- Job: top member of a survey drone's frame. It holds four arm sockets in line and carries equipment above and below.
- Measure from the aircraft's centre, with arms along ±x and ±y and R along each arm.
- Sockets: two 3.96 mm pegs, 1.5 high, at R106, ±7; M3 screws at R111.5, ±8.5. Their flat blocks are 24 mm wide and end at R115, where a round neck rises in the plate's way.
- A battery cradle, 73.6 mm square with 5.8 mm corners, rises through the middle, its sides at 45° to the arms. Its M3 threads are at (46, 12), (12, 46), (−46, −12), (−12, −46).
- Battery plug at (−64, 0): 8.2 along x, 15.6 along y.
- On ±y, four rubber dampers each, centred at R72, 26 along the arm by 22 across; 4 mm necks, grooved for 1.5 mm.
- A cable passes at (0, −94.5).
- A 26 mm square satellite antenna at (72, 0) needs metal beneath it.
- Cover: 37.8 mm wide inside over each arm. On ±x its catches, at R88 and 34.6 mm apart, pass the plate's edges as it goes on.
- Load: 186 N inward from each socket. Yearly need: 40.

The battery opening decides this plate. A 74.2 mm square clears the cradle by 0.3 mm a side, and leaves four bands only 12.6 mm wide to join the arms. I use 7075-T6 there as margin for hard landings.

Pegs and damper grooves both ask for 1.5 mm, so it is laser-cut from that sheet. The arms are 34 mm wide within the 37.8 mm cover, and clear its catches by 0.3 mm a side. The plug's opening is the worst cut across an arm: 186 / (18.7 × 1.5) = 6.6 MPa. It stays separate from the battery opening, so the ring round the battery is closed.

Peg holes are reamed to 4 mm to set the sockets; M3 holes are 3.4 mm. The eight damper holes match the 4 mm necks. One 10 x 12 mm window takes the cable and its edge trim. The +x arm stays whole under the antenna, as its ground plane. After deburring, the plate is anodised.

The model, in build123d:

```python
"""Upper plate."""

from build123d import *

ARMS = (0, 90, 180, 270)
WAIST_CENTRE = 79  # all waist arcs are struck from (79, 79) and its images
SHELL_GAP = 0.3
M3_CLEAR = 3.4
SOCKET_R = 103
BLOCK_LENGTH = 12
BLOCK_HALF = 12
PLATE_SCREWS = [(8.5, -8.5), (8.5, 8.5)]
PEG_X = 3
PEG_Y = 7
PEG_D = 4
SHEET = 1.5
PLATE_END = SOCKET_R + BLOCK_LENGTH - 0.2
UPPER_HALF = 17
PLATE_TAPER = 12
WINDOW = (10, 12)
WINDOW_CORNER = 3
PLUG_WINDOW_R = 94.5
POSTS = [(46, 12), (12, 46), (-46, -12), (-12, -46)]
BATTERY = 70
BATTERY_CORNER = 4
CRADLE_PLAY = 0.5
CRADLE_WALL = 1.3
XT60 = (8.2, 15.6)
XT60_X = -64
DAMPER_GRID = (26, 22)
DAMPER_NECK = 4
HUNG_R = 72
CAMERA_ARM = 90
COMPUTER_ARM = 270


def cross(half, end_x, end_y=None):
    """The body's plan at one half width: two bars and four waist arcs."""
    with BuildSketch() as plan:
        Rectangle(2 * end_x, 2 * half)
        Rectangle(2 * half, 2 * (end_y or end_x))
        fillet([v for v in plan.vertices() if max(abs(v.X), abs(v.Y)) < half + 0.1], WAIST_CENTRE - half)
    return plan.sketch


def lobe_places(points, arms=ARMS):
    return [Rot(0, 0, a) * Pos(*p) for a in arms for p in points]


def peg_holes():
    return [tuple(place.position)[:2] for place in lobe_places([(SOCKET_R + PEG_X, side * PEG_Y) for side in (1, -1)])]


def upper_window():
    return lobe_places([(PLUG_WINDOW_R, 0)], [COMPUTER_ARM])[0]


def plate_outline(half):
    """A cross whose ends narrow to the sockets' blocks, with the holes for sockets and cradle."""
    with BuildSketch() as outline:
        add(cross(half, PLATE_END))
        for angle in ARMS:
            for side in (1, -1):
                with Locations(Rot(0, 0, angle)):
                    Polygon(*[(PLATE_END - PLATE_TAPER, side * half), (PLATE_END, side * BLOCK_HALF), (PLATE_END, side * half)][::side], align=None, mode=Mode.SUBTRACT)
        fillet([v for v in outline.vertices() if max(abs(v.X), abs(v.Y)) > PLATE_END - 0.1], 2)
        with Locations(*lobe_places([(SOCKET_R + x, y) for x, y in PLATE_SCREWS]), *POSTS):
            Circle(M3_CLEAR / 2, mode=Mode.SUBTRACT)
        with Locations(*peg_holes()):
            Circle(PEG_D / 2, mode=Mode.SUBTRACT)
    return outline.sketch


def damper_places():
    return [(x * DAMPER_GRID[0] / 2, y * DAMPER_GRID[1] / 2) for x in (1, -1) for y in (1, -1)]


grow = CRADLE_PLAY + CRADLE_WALL + SHELL_GAP
with BuildPart() as plate:
    with BuildSketch():
        add(plate_outline(UPPER_HALF))
        RectangleRounded(BATTERY + 2 * grow, BATTERY + 2 * grow, BATTERY_CORNER + grow, 45, mode=Mode.SUBTRACT)
        with Locations((XT60_X, 0)):  # for the battery's plug; the band round the battery stays closed
            RectangleRounded(XT60[0] + 2, XT60[1] + 2, 2, mode=Mode.SUBTRACT)
        with Locations(upper_window()):
            RectangleRounded(*WINDOW, WINDOW_CORNER, mode=Mode.SUBTRACT)
        with Locations(*lobe_places([(HUNG_R + x, y) for x, y in damper_places()], (CAMERA_ARM, COMPUTER_ARM))):
            Circle(DAMPER_NECK / 2, mode=Mode.SUBTRACT)
    extrude(amount=SHEET)

result = plate.part
```
